Each paw of a walking toy has a wheel that may roll forward only, and this part locks it against 0.01 N m backward. In a walk the paw swings with its leg, from 13° behind upright to 32° ahead of it. From the wheel's axle, with the leg upright, the pivot lies 5.4 rearward and 5.9 up, in 2.0 mm bores in two cheeks whose inner faces are 6.8 apart; the bores end 5.7 from the wheel's middle. The wheel is 12 across and 3 wide. Its six-tooth ratchet, 3.4 at the root and 5.4 at the tips, stands on one side, from 1.5 to 3.3 off the middle, and locks at a tooth just above and ahead of the axle. A peg 5.7 above the axle stops the part from swinging over. No spring is planned, the paws see dust, and 400,000 are needed a year.

Without a spring, only its own weight drops this pawl into the teeth, so it must turn very freely. I mould it in acetal, with 1.8 pins in the 2.0 bores, which leaves room for some dust.

The pins reach 5.3 to either side, and a 2.6 hub between the cheeks keeps 0.1 from each. The pivot is 8.0 from the axle, so the hub clears the tyre by 0.7.

A single arm, 7.4 long, runs beside the wheel from 1.7 to 3.3 off the middle: 0.2 clear of the tyre, and level with the ratchet's outer face. With the leg upright it points forward and down from the pivot, so its weight closes it. Its centre of mass then lies about 28° below the level of the pivot; the leg's swing takes that from 41° below to 4° above, always ahead of the pivot, so it closes throughout the walk. Its tip stops 0.08 above the teeth's root and covers almost their whole height.

The arm lies nearly along the tooth's push, so it works in compression. 0.01 N m at a radius of 2.2 is 4.5 N, on about 1.2 by 1.6 mm: 2.3 MPa.

The model, in CadQuery:

```python
"""Pawl. About its pivot: x runs rearward, y up, and z along the pins toward the ratchet's side. Its tip lies behind a tooth of the ratchet."""

import math
import cadquery as cq

PLAY = 0.2
WHEEL_W = 3
WHEEL_HALF = 3.3
RATCHET_D = (3.4, 5.4)
RATCHET_SET = 117
PAWL_AT, PAWL_PIN, PAWL_HUB = (5.4, 5.9), (1.8, 5.3), 2.6


def polar(r, angle, about=(0, 0)):
    return about[0] + r * math.cos(math.radians(angle)), about[1] + r * math.sin(math.radians(angle))


def way(a, b):
    return math.degrees(math.atan2(b[1] - a[1], b[0] - a[0]))


root, tip = (d / 2 for d in RATCHET_D)
local = lambda p: (p[0] - PAWL_AT[0], p[1] - PAWL_AT[1])
low, high = local(polar(root + 0.08, RATCHET_SET - 3)), local(polar(tip + 0.3, RATCHET_SET - 3))
heading = way((0, 0), low)

hub = cq.Workplane("XY").circle(PAWL_HUB / 2).extrude(WHEEL_HALF, both=True)
pin = cq.Workplane("XY").circle(PAWL_PIN[0] / 2).extrude(PAWL_PIN[1], both=True)
arm = (
    cq.Workplane("XY")
    .workplane(offset=WHEEL_W / 2 + PLAY)
    .polyline([polar(0.2, heading + 90), low, high, polar(1.2, heading - 90)])
    .close()
    .extrude(WHEEL_HALF - (WHEEL_W / 2 + PLAY))
)
pawl = hub.union(pin).union(arm)

result = pawl
```
